A turning table carries moulds past an operator. This part closes one side of it, between the outgoing conveyor and a drive housing. Datum: the table's axis and the deck's top; x runs along the conveyor, y toward the housing.

- Moving pins reach 343 mm from the axis.
- Conveyor side: outer face at y = 124. Housing: front face at y = 370.
- A clear lid lies 314 mm above the deck.
- A chain box crosses the line of the guard: x from 312 to 462, y from 168 to 222, 118 mm high.
- A bracket inside has M5 threads at y = 334, 74 and 106 mm high; its face is at x = 403.5.
- A proximity switch on the deck at y = 285 looks toward +x from x = 399.5 and must see the guard's foot.
- A bought handle, with M6 threads 110 mm apart, goes on the outside.
- Wiped daily. 40 a year.

The bracket sets the main face, parallel to y at x = 405 outside. From y = 254 the sheet bends by about 25° and runs in to the conveyor, ending at x = 346, y = 130. Even there it is about 26 mm clear of the moving pins. The slot left beside the conveyor is 6 mm wide, and ISO 13857 asks for 10 mm behind such a slot. A sheet that ended at y = 134 would leave a slot of 10 mm, which needs 80 mm, and a finger could reach the pins about 30 mm behind it. One bend closes the corner and stiffens the sheet, so 1.5 mm of stainless 304 is enough, laser-cut and folded.

The sheet stands from 3 mm above the deck up to the lid. The lower gap lets water out and keeps the edge off the deck. A notch, 70 mm wide and reaching 121 mm above the deck, passes over the chain box with 3 mm to spare.

The foot of the main face is left whole, so the steel itself is the switch's target, 4 mm away. Two 5.5 mm holes meet the bracket. Two 6.6 mm holes, one above the other, take the handle.

The part in OpenSCAD (millimetres):

```openscad
// Side guard. The origin lies on the floor under the table's axis; the deck's top is at z = 700.

$fn = 96;
eps = 0.01;

SKIN = 1.5;  // covers and skirts
CLEARANCE_M5 = 5.5;  // ISO 273, medium
CLEARANCE_M6 = 6.6;

DECK = 700;
GRIP = 110;  // black handles, between their screws
GUARD_Z = 818;
GUARD_LOW = DECK + 3;
GUARD_TOP = 1014;
GUARD_SIDE = 405;
SIDE_GUARD = [254, 366];
GUARD_WING = [346.1, 130];  // leaves a slot of 6 beside the conveyor (ISO 13857)

BRACKET_Y = SIDE_GUARD[0] + 80;
BRACKET_SCREWS = [for (z = [74, 106]) DECK + z];
GRIP_Y = SIDE_GUARD[0] + 30;
GRIP_Z = 875;

BEND_RADIUS = SKIN;  // inside
BEND_STEPS = 12;
wing_angle = atan2(SIDE_GUARD[0] - GUARD_WING[1], GUARD_SIDE - GUARD_WING[0]);
bend = 90 - wing_angle;
bend_centre = [
    GUARD_SIDE - BEND_RADIUS - SKIN,
    SIDE_GUARD[0] + (BEND_RADIUS + SKIN) * tan(bend / 2)
];

function bend_point(r, a) = bend_centre + r * [cos(a), sin(a)];

// The section of the folded strip, SKIN thick towards the inside.
module strip() {
    polygon(concat(
        [GUARD_WING],
        [for (i = [0 : BEND_STEPS])
            bend_point(BEND_RADIUS + SKIN, -bend * (1 - i / BEND_STEPS))],
        [[GUARD_SIDE, SIDE_GUARD[1]], [GUARD_SIDE - SKIN, SIDE_GUARD[1]]],
        [for (i = [0 : BEND_STEPS])
            bend_point(BEND_RADIUS, -bend * i / BEND_STEPS)],
        [GUARD_WING + SKIN * [-sin(wing_angle), cos(wing_angle)]]
    ));
}

// Cuts the wing away from below, between two distances along it.
module notch(start, end, top) {
    translate([GUARD_WING[0], GUARD_WING[1], DECK])
        rotate([0, 0, wing_angle])
            translate([start, -SKIN, 0])
                cube([end - start, 4 * SKIN, top - DECK]);
}

// A clearance hole through the side facet.
module clear(d, y, z) {
    translate([GUARD_SIDE - SKIN - eps, y, z])
        rotate([0, 90, 0])
            cylinder(d = d, h = SKIN + 2 * eps);
}

difference() {
    translate([0, 0, GUARD_LOW])
        linear_extrude(height = GUARD_TOP - GUARD_LOW)
            strip();
    notch(37.4, 107.4, GUARD_Z + 3);  // over the chain's guard
    for (z = BRACKET_SCREWS)
        clear(CLEARANCE_M5, BRACKET_Y, z);
    for (side = [1, -1])
        clear(CLEARANCE_M6, GRIP_Y, GRIP_Z + side * GRIP / 2);
}
```
